A gantry's stop button sits on the stand, and its lead must unplug when the beam comes off. We need a small housing for the socket on the back of the beam, 20 a year.

The beam's back has a level slot that takes M5 nuts anywhere along it; button-head screws are 9.5 mm across the head and go in from behind. Take a point on the slot's middle as datum, 54 mm from the side of the left motor. On the other side, a cable clip begins about 40 mm away.

The socket needs a 12 mm hole and points away from the beam. Its thread is 9.5 mm long; a 2 mm nut clamps it, and the plug's ring needs the thread from 5.5 mm on. Inside the wall it takes 10 mm, plus room for three soldered cores. Their lead comes from below. The hall is dry, but benches are wiped and drips come from above.

Drips from above and a lead from below settle the main form: a box with a closed roof and an open underside. That opening also lets the socket in, and the finished wiring can be seen.

The box has two rooms. The one for the socket is 39 mm deep; behind its wall 33 mm are free, so the cores have 23 mm to bend. Beside it, a flatter room, 24 mm deep, holds two M5 screws 13 mm apart. Each has a 10.5 mm hole in the outer wall, through which head and key pass.

Walls are 3 mm. With the 2 mm nut that makes 5, so the plug's ring still finds its thread at 5.5. The whole is 62 mm wide and 52 high: 32 mm toward the motor and 30 toward the clip.

Printing in nylon powder needs no mould for twenty a year. The part is dyed orange.

The part in CadQuery (millimetres):

```python
"""Junction housing. The stop button's lead is plugged in at its back; it is open below, where the lead with the socket's three cores comes in."""

import cadquery as cq

HOUSING_H = 52
HOUSING_WALL = 3
HOUSING_R = 2
HOUSING_DEEP_PART, HOUSING_FLAT_PART = (32, 39), (30, 24)  # width and depth of its two rooms
HOUSING_SCREW_X, HOUSING_ACCESS_D = (8, 21), 10.5
SOCKET_HOLE, SOCKET_AT = 12.2, (-16, -7)  # GX12 socket for the stop button's lead, on the orange housing's back
CLEAR = {3: 3.4, 4: 4.5, 5: 5.5, 6: 6.6, 8: 8.5}

(left, deep), (right, flat) = HOUSING_DEEP_PART, HOUSING_FLAT_PART
plan = [(-left, 0), (right, 0), (right, flat), (0, flat), (0, deep), (-left, deep)]
rooms = [
    (HOUSING_WALL - left, HOUSING_WALL),
    (right - HOUSING_WALL, HOUSING_WALL),
    (right - HOUSING_WALL, flat - HOUSING_WALL),
    (-HOUSING_WALL, flat - HOUSING_WALL),
    (-HOUSING_WALL, deep - HOUSING_WALL),
    (HOUSING_WALL - left, deep - HOUSING_WALL),
]
screws = [(x, 0) for x in HOUSING_SCREW_X]

bottom = cq.Workplane("XY", origin=(0, 0, -HOUSING_H / 2))
housing = (
    bottom.polyline(plan).close().extrude(HOUSING_H)
    .edges("|Z").fillet(HOUSING_R)
    .copyWorkplane(bottom)
    .polyline(rooms).close().cutBlind(HOUSING_H - HOUSING_WALL)
    .copyWorkplane(cq.Workplane("XZ"))
    .pushPoints(screws).hole(CLEAR[5], HOUSING_WALL)
    .copyWorkplane(cq.Workplane("XZ", origin=(0, flat - HOUSING_WALL, 0)))
    .pushPoints(screws).hole(HOUSING_ACCESS_D, HOUSING_WALL)
    .copyWorkplane(cq.Workplane("XZ", origin=(0, deep - HOUSING_WALL, 0)))
    .pushPoints([SOCKET_AT]).hole(SOCKET_HOLE, HOUSING_WALL)
)

result = housing
```
